Two 20 × 42 × 12 ball bearings sit on a 20 mm kingpin, inside a sealed housing. A 13 mm long spacer already separates their outer rings; its bore is 37 mm. Now we need the one between the inner rings, which are about 27 mm across at the face.

A nut on the kingpin clamps both inner rings and your part against a shoulder, with about 3 kN. The bearings must still turn freely after that. Your part turns with the kingpin, 25° each way, and must touch nothing else. It has to slide on by hand. 150 a year.

What matters is length. If this spacer were shorter than the outer one, the nut would load the balls sideways. Drawing both at 13 mm doesn't rule that out: turned to ±0.1 mm, this one can come out 0.2 mm short. So measure the outer spacer and face this one 0.01 to 0.03 mm longer, with both ends square. The nut squeezes it by only 0.003 mm, and what is left over takes that much out of the bearings' own play along the kingpin. Don't go beyond 0.03 mm: a spacer that is much too long loads the balls the other way.

The outside is 25 mm. That keeps it on the inner rings' faces and 6 mm clear of the outer spacer all round. The bore is 20.1 mm, so it slides over the kingpin; the clamping holds it, and it needs no tight fit.

Aluminium 6061 is strong enough. With 0.3 mm chamfers on the outer edges, and up to 1 mm rounded off the rings' own bore corners, each end bears on about 87 mm² at worst, and 3 kN gives 34 MPa. It runs dry behind the seal, so it needs no coating.

The part in build123d (millimetres):

```python
"""Inner spacer."""

from build123d import *

PIVOT_BEARING = (20, 42, 12)
PIVOT_SPACER = 13


def turn(*steps, mode=Mode.ADD):
    """Revolves a stepped section about z; a step is (diameter, from, to)."""
    with BuildSketch(Plane.XZ) as section:
        for d, z0, z1 in steps:
            with Locations((0, z0)):
                Rectangle(d / 2, z1 - z0, align=Align.MIN)
    revolve(section.sketch, Axis.Z, mode=mode)


def bore(*steps):
    turn(*steps, mode=Mode.SUBTRACT)


def lead_in(part, size, *rims):
    """Chamfers the round edges given as (diameter, z)."""
    circles = part.edges().filter_by(GeomType.CIRCLE)
    chamfer([e for e in circles for d, z in rims if abs(2 * e.radius - d) < 0.01 and abs(e.arc_center.Z - z) < 0.01], size)


bore_d = PIVOT_BEARING[0] + 0.1
d = 25
long = PIVOT_SPACER
edge = 0.3

with BuildPart() as part:
    turn((d, 0, long))
    bore((bore_d, 0, long))
    if edge:
        lead_in(part, edge, (d, 0), (d, long))

result = part.part
```
